Needed: the driven half of a 1:1 bevel pair that turns a robot's wrist drive through 90° into its tilt reducer. It carries 26 N m at peak and runs at up to 2,820 rpm in grease.

Take the crossing point of the axes as zero. The mate has 24 straight teeth of module 2.5. A smaller bevel turns inside the pair and reaches 20.1 along our axis, so stay beyond that. Our gear sits in a 67 mm bore from 16 to 40.

The reducer's input sleeve begins at 41. Its hole is 19 across with two flats 16 apart and ends at 71; an M6 screw comes through from the far side, its tip at 54. A shim of 0.3 to 0.7, nominally 0.5, with a 19.1 hole, goes between gear and sleeve to set the mesh. Yearly need: 600.

A 1:1 pair at 90° fixes 24 teeth on a 45° cone. I turn gear and shaft in one piece from 16MnCr5, mill the teeth, case-harden, grind the shaft and lap the flanks with the mate.

The teeth are about 10 mm wide at their tips and start 21.6 from the crossing point, 1.5 clear of the inner bevel. At a mean radius of about 26 mm, 26 N m makes a tooth force of about 1,000 N. The tips measure 62.7 across, so they clear the bore by 2 mm.

Behind the teeth a 28 mm collar ends at 40.5, which leaves room for the nominal shim. The shaft then runs to 70, 1 mm short of the hole's floor, so the collar always seats first. It is 19.02 across with flats at 16.02: tight, so the reversing drive has no play to hammer. An M6 thread, 18 deep, lets the screw draw it home.

A grinding wheel can't cut a sharp corner where the shaft meets the collar. A fillet of 0.3 there would hold the shim about 0.15 off the collar and upset the mesh. So I turn a relief groove into the shaft against the collar, 2 wide and 0.3 deep, before hardening. The thin shim can drop into it, so the groove also runs 0.3 back into the collar, out to 20 across, which keeps its own corner radius below the shim's seat. At the flats the wheel may leave its 0.3 fillet: that lies inside the shim's hole, and is no taller than the thinnest shim.

The part in FreeCAD (millimetres):

```python
"""Bend input bevel."""

import math
import FreeCAD as App
import Part
from FreeCAD import Vector

LEAD = 0.5                  # lead-in chamfer
SHIM = 0.5                  # behind each bevel, chosen from 0.3 to 0.7 in steps of 0.05
DRIVE_FIT = 0.02            # interference of a shaft in the hub that it drives
PITCH = 1                   # of the M6 end screw

ORIGIN, AXIS = Vector(0, 0, 0), Vector(0, 0, 1)


def spun(corners):
    """A body of revolution through corners (radius, level)."""
    points = [Vector(r, 0, z) for r, z in corners]
    return Part.Face(Part.makePolygon(points + points[:1])).revolve(ORIGIN, AXIS, 360)


def flats_cut(d, flats, start, end):
    side = (flats + DRIVE_FIT) / 2
    return [Part.makeBox(2 * d, d - side, end - start, Vector(-d, y, start)) for y in (side, -d)]


BEVEL_MODULE, BEND_BEVEL = 2.5, 24
BEVEL_PLAY = 0.07


def gap_side(module, teeth, play, heights=(-1.25, -0.6, 0, 0.6, 1.2)):
    """Points (radius, half angle of the gap) up an involute flank of 20 degrees."""
    pitch = module * teeth / 2
    base = pitch * math.cos(math.radians(20))

    def involute(r):
        a = math.acos(min(base / r, 1))
        return math.tan(a) - a

    half = (math.pi * module / 2 + play) / (2 * pitch) - involute(pitch)
    radii = [pitch + h * module for h in heights]
    return [(r, half + involute(r)) for r in radii]


def cone_length(teeth):
    return BEVEL_MODULE * teeth / math.sqrt(2)


def spline(points):
    curve = Part.BSplineCurve()
    curve.interpolate(points)
    return curve.toShape()


def gap_outline(teeth, scale):
    """One gap between teeth, on the back cone, scaled about the apex."""
    middle = BEVEL_MODULE * teeth / 2
    left, right = [], []
    for r, a in gap_side(BEVEL_MODULE, teeth * math.sqrt(2), BEVEL_PLAY):
        out = (r * math.cos(a) - cone_length(teeth)) / math.sqrt(2)
        x, y, z = scale * (middle + out), scale * r * math.sin(a), scale * (middle - out)
        left.append(Vector(x, y, z))
        right.append(Vector(x, -y, z))
    return Part.Wire([
        spline(right),
        Part.LineSegment(right[-1], left[-1]).toShape(),
        spline(left[::-1]),
        Part.LineSegment(left[0], right[0]).toShape(),
    ])


def bevel_gaps(teeth):
    """Straight mitre teeth with the apex at the origin, drawn on the back cone."""
    gap = Part.makeLoft([gap_outline(teeth, k) for k in (0.45, 1.1)], True, True)
    return [gap.rotated(ORIGIN, AXIS, (k + 0.5) * 360 / teeth) for k in range(teeth)]


def bevel_blank(teeth, front, back, shank):
    cone = cone_length(teeth)
    tip = ((cone + BEVEL_MODULE) / math.sqrt(2), (cone - BEVEL_MODULE) / math.sqrt(2))
    head = [
        (front * tip[0] / tip[1], front),
        (tip[0] - 0.4, tip[1] - 0.4 * tip[1] / tip[0]),
        (tip[0] - 0.4, tip[1] + 0.4),
        (cone * math.sqrt(2) - back, back),
    ]
    blank = spun(head + shank + [(0, front)])
    # the seam lies in a gap between teeth, and on a flat of the stub
    return blank.rotated(ORIGIN, AXIS, 5.5 * 360 / teeth)


BEND_STUB = (19, 16)
SHOULDER = 41 - SHIM
END = 70
STUB_RADIUS = (BEND_STUB[0] + DRIVE_FIT) / 2


def make_bend_input_bevel():
    shank = [
        (14, 34),
        (14, SHOULDER - LEAD),
        (14 - LEAD, SHOULDER),
        # for the grinding wheel: the first step runs back into the collar, so that the shim lies flat
        (10, SHOULDER),
        (10, SHOULDER - 0.3),
        (9.2, SHOULDER - 0.3),
        (9.2, SHOULDER + 2),
        (STUB_RADIUS, SHOULDER + 2),
        (STUB_RADIUS, END - LEAD),
        (STUB_RADIUS - LEAD, END),
        (0, END),
    ]
    blank = bevel_blank(BEND_BEVEL, 21.6, 34, shank)

    # end screw
    size, thread = 6, 18
    depth = thread + 2 * PITCH
    r = (size - PITCH) / 2
    screw = spun([
        (0, END - depth - 0.6 * r),
        (r, END - depth),
        (r, END - thread),
        (size / 2, END - thread),
        (size / 2, END + 0.5),
        (0, END + 0.5),
    ])

    gear = blank.cut(flats_cut(*BEND_STUB, SHOULDER, END) + [screw]).removeSplitter()
    return gear.cut(bevel_gaps(BEND_BEVEL))


result = make_bend_input_bevel()
Part.show(result)
```
